With its power off, a robot's folded arm has to lie at a fixed height. This support carries the tip of the arm's head. Needed: one.

- It mounts on the front face of a sheet channel that lies across the robot, 32 mm wide and 32 mm high, with a flat top. Heights are taken from that top, distances forward from the front face.
- The face has an 8 mm hole, its centre 18 mm below the top, with four 3.7 mm holes round it on a 16 mm circle, at 45 degrees to the upright.
- The head's nose is the rounded edge of an upright plate, 1.5 mm thick, of 13 mm radius. At rest its centre is 130.6 mm up and 4.6 mm forward, above the hole's centre to within 1 mm.
- It comes down from above and must settle in the same place each time.
- Load: 10 N at rest, 110 N if the arm's motor stalls on it.

The nose settles by itself in a V. Its flanks slope at 30 degrees and touch the 13 mm radius 6.5 mm either side of the middle; the V is 24 mm wide, so it also catches a nose that comes down a little off. It is 20 mm deep across the plate, which forgives sideways error.

Below it stands a column that widens from 11 mm at the top to 22 mm at its foot. The nose lies above it, so the load mostly presses: 110 N at a stall gives about 1 MPa.

The column's foot reaches 14 mm back over the channel's top, which takes the weight. The load acts 4.6 mm in front of the channel, so two M3 bolts on one diagonal of the hole pattern keep the piece from tipping.

It is printed in PETG, lying on its side. The whole outline is then drawn in every layer, the layers run up the column, and no supports are needed.

The model, in OpenSCAD:

```openscad
// Head rest. Stands on the channel; the stowed head's nose lies in its saddle, so that the arm keeps its height without power.
//
// Z points up and X forward. The channel's top is at Z = 98, its front face at X = 123, and the 8 mm hole's centre at Y = -80.

$fn = 96;
eps = 0.01;

CLEAR = 3.4;  // M3
MOTOR_BOLTS = [45, 135, 225, 315];
CHANNEL = 32;
CROSS_X = 107;
CROSS_TOP = 98;
KIT_PITCH = 32;
KIT_R = 8;
PIVOT_X = -176;
PIVOT_Z = 200;
ARM_HOME = 39;
STACK = 16;
THIRD_W = -17 - 2 * STACK;
// foot and top of each rail
FIRST_S = [-40, 330];
SECOND_S = [195, 556];
THIRD_S = [220, 571];
GUIDE_END = 3;
COLLAR_LEN = 16;
FIRST_OUT = SECOND_S[1] - COLLAR_LEN - FIRST_S[1] - GUIDE_END;  // the rails' places above are with the arm drawn out by this much; at rest it is drawn in
FOLD_X = 16;
FOLD_LOW = -125;
SWEEPER = [170.5, -34.5];
NOSE_R = 13;
// the stowed head's rest
REST_Y = -2.5 * KIT_PITCH;
REST_W = 20;
REST_T = 8;
SADDLE_HALF = 12;
SADDLE_SLOPE = 30;

function polar(radius, angle, centre = [0, 0]) = centre + radius * [cos(angle), sin(angle)];

// A point (x, z) turned about the origin, from X towards Z.
function turn(p, angle) = [p[0] * cos(angle) - p[1] * sin(angle), p[0] * sin(angle) + p[1] * cos(angle)];

// A shape drawn in X and Z, extruded evenly to both sides of that Y.
module side(y, width) {
    translate([0, y, 0])
        rotate([90, 0, 0])
            linear_extrude(width, center = true)
                children();
}

KIT_Z = CROSS_TOP - CHANNEL + 14;
STOWED = [PIVOT_X, PIVOT_Z]
    + turn([THIRD_S[1] + FOLD_X - FIRST_OUT, THIRD_W] + turn(SWEEPER, FOLD_LOW), ARM_HOME);  // the nose's centre
REST_X = CROSS_X + CHANNEL / 2;
REST_BOLTS = [for (i = [0, 2]) polar(KIT_R, MOTOR_BOLTS[i], [REST_Y, KIT_Z])];

x = STOWED[0];
nose = STOWED[1];
a = REST_X;
b = REST_X + REST_T;
low = nose - NOSE_R / cos(SADDLE_SLOPE);
high = low + SADDLE_HALF * tan(SADDLE_SLOPE);
foot = KIT_Z - 11;

difference() {
    side(REST_Y, REST_W)
        polygon([
            [a, foot], [b, foot], [b, low - 16],
            [x + SADDLE_HALF, low - 2], [x + SADDLE_HALF, high],
            [x, low],
            [x - SADDLE_HALF, high], [x - SADDLE_HALF, low - 2],
            [a - 3, low - 16], [a - 14, CROSS_TOP], [a, CROSS_TOP]
        ]);

    for (p = REST_BOLTS)
        translate([a - eps, p[0], p[1]])
            rotate([0, 90, 0])
                cylinder(h = REST_T + 2 * eps, d = CLEAR);
}
```
